Design the lengthwise member that ties a 300 kg carrier's floor to its posts, deck and tail; one each side, 600 a year, indoors.
Datum: x from the drive axle (rear +), z from the floor.
- Floor plate: top z 37.7, 12.7 thick, ends at x 431; slots 30.6 x 10.1 at x ±120, ±240.
- Post feet, 36 long, underside z 72, x ±216; 736 N each.
- Front support: pivot at x −160, z 85. Its pin, head 34 across, enters from mid-vehicle.
- Cable glands, 17 across, cross at x ±21, z 106.
- Deck underside z 128.3: M4 at x −432, −380, −356, −300, −250.
- Battery ears z 155: M4 at x 294, 350.
- Cross wall x 431–441, top z 55; behind it a rocking beam rises to z 59.4.
- End plates near x ±470.
- Cable holes: 30 at x 436, z 90; 18 at x −200, z 56.
- M4 for a harness clip (x 127, z 100) and bonding (x −440, z 90).

Everything this rib meets lies at a different height, so a profile cut from plate does the whole job: laser-cut S235, 9.53 thick. That width also takes M4 threads in the upper edge, drilled after welding. Both ribs carry all the deck threads, so one piece serves either side.

Four tabs, 30 long and 10 deep, locate it in the floor. The top edge steps from 128.3 under the deck to 72 at the post feet and 155 at the battery.

Between x −172 and 55 it drops to 60, so the pivot pin's head (lowest point z 68) and the cable glands pass over. This is the weakest section, 22.3 high. The front post stands 56 ahead of the pivot: 736 × 56 = 41 N m, over 790 mm³ gives 52 MPa, without counting the floor plate.

At the tail the lower edge steps up to 55 over the cross wall and to 64 behind it, which leaves 4.6 above the beam at full tilt.

The model, in CadQuery:

```python
"""Spine rib."""

import cadquery as cq

T_DECK = 4.76
T_RIB = 9.53
T_FLOOR = 12.7
T_LUG = 12.7
T_BLOCK = 19.05
T_ARM = 25.4
PITCH = {3: 0.5, 4: 0.7, 5: 0.8, 6: 1, 8: 1.25, 12: 1.75}
CORE = {3: 2.5, 4: 3.3, 5: 4.2, 6: 5, 8: 6.8, 12: 10.2}
GROUND = 25
FLOOR_TOP = GROUND + T_FLOOR
BAY_X = 274                          # the caster bays begin here
RIB_Y, RIB_X = 114.5, 470
RIB_LOW, RIB_MID, RIB_HIGH, NOSE_TOP = 60, 100, 155, 110
TAB_L = 30
TAB_H = 10
RIB_TABS = (-240, -120, 120, 240)
BOND_AT = (-440, 90)                 # x and z of the frame's bonding screw
POST_X = 216
FOOT_Z, FOOT_L = 72, 36
PIVOT_D = 20
BUSH_FLANGE = (30, 1.5)
SHIM, END_PLAY = (BUSH_FLANGE[0], PIVOT_D + 0.1, 1.5), 0.15
FORK_GAP = SHIM[2] + END_PLAY + BUSH_FLANGE[1]
CASTER_H = 95
DECK_TOP = CASTER_H + T_ARM + T_LUG
DECK_Z = DECK_TOP - T_DECK
TAIL_X = 475.7                       # the tail plate's rear face; its ends carry the bumper rail
BEAM_X = TAIL_X - T_RIB - FORK_GAP - T_BLOCK / 2
WALL_X = BEAM_X - T_BLOCK / 2 - FORK_GAP - T_RIB                                   # the floor plate ends at this wall, which with the tail plate is the beam's fork
WALL_SHOULDER = (90, 55)
RIB_UNDERCUT = 64
EAR_X = 322
EAR_PITCH = 56
DECK_SCREWS = [(-380, RIB_Y + T_RIB / 2), (-356, RIB_Y + T_RIB / 2), *[(x, -RIB_Y - T_RIB / 2) for x in (-432, -300, -250)], (-BAY_X + T_RIB / 2, -140)]
RIB_CLIP_X = 127


def tap_blind(places, d, depth):
    """Cutters for tapped holes down from places; each core hole ends in the drill's point."""
    core = CORE[d]
    core_depth = depth + 3 * PITCH[d]
    cutter = (
        cq.Workplane("XZ")
        .polyline([(0, 0), (d / 2, 0), (d / 2, -depth), (core / 2, -depth),
                   (core / 2, -core_depth), (0, -core_depth - 0.3 * core)])
        .close()
        .revolve(360, (0, 0, 0), (0, 1, 0))
        .val()
    )
    return cq.Workplane("XY").pushPoints(places).eachpoint(lambda loc: cutter.moved(loc))


EAR_SCREWS_X = (EAR_X - EAR_PITCH / 2, EAR_X + EAR_PITCH / 2)


def tabbed(centres):
    """The lower edge of an upright plate, with its tabs."""
    return [p for c in centres for p in ((c - TAB_L / 2, FLOOR_TOP), (c - TAB_L / 2, FLOOR_TOP - TAB_H), (c + TAB_L / 2, FLOOR_TOP - TAB_H), (c + TAB_L / 2, FLOOR_TOP))]


WIDE_PORT = 30
NARROW_PORT = 18
RIB_PORTS = [(436, 90, WIDE_PORT), (-200, 56, NARROW_PORT)]      # x, z, diameter of the cable ways

seat = (POST_X - FOOT_L / 2, POST_X + FOOT_L / 2)
undercut = [(WALL_X, FLOOR_TOP), (WALL_X, WALL_SHOULDER[1]), (WALL_X + T_RIB, WALL_SHOULDER[1]), (WALL_X + T_RIB, RIB_UNDERCUT), (RIB_X, RIB_UNDERCUT)]
rib = (
    cq.Workplane("XZ")
    .polyline([(-RIB_X, FLOOR_TOP), *tabbed(RIB_TABS), *undercut, (RIB_X, RIB_HIGH), (250, RIB_HIGH), (250, FOOT_Z), (seat[0] - 14, FOOT_Z),
               (seat[0] - 24, RIB_MID), (85, RIB_MID), (55, RIB_LOW), (-172, RIB_LOW), (-190, FOOT_Z), (-242, FOOT_Z), (-242, DECK_Z),
               (-447, DECK_Z), (-447, NOSE_TOP), (-RIB_X, NOSE_TOP)])
    .close()
    .extrude(T_RIB / 2, both=True)
)
for x, z, d in RIB_PORTS:
    rib = rib.pushPoints([(x, z)]).circle(d / 2).cutThruAll()
rib = rib.pushPoints([BOND_AT]).circle(4 / 2).cutThruAll()
rib = rib.cut(tap_blind([(x, 0, DECK_Z) for x, y in DECK_SCREWS[:5]], 4, 10))
rib = rib.cut(tap_blind([(x, 0, RIB_HIGH) for x in EAR_SCREWS_X] + [(RIB_CLIP_X, 0, RIB_MID)], 4, 10))

result = rib
```
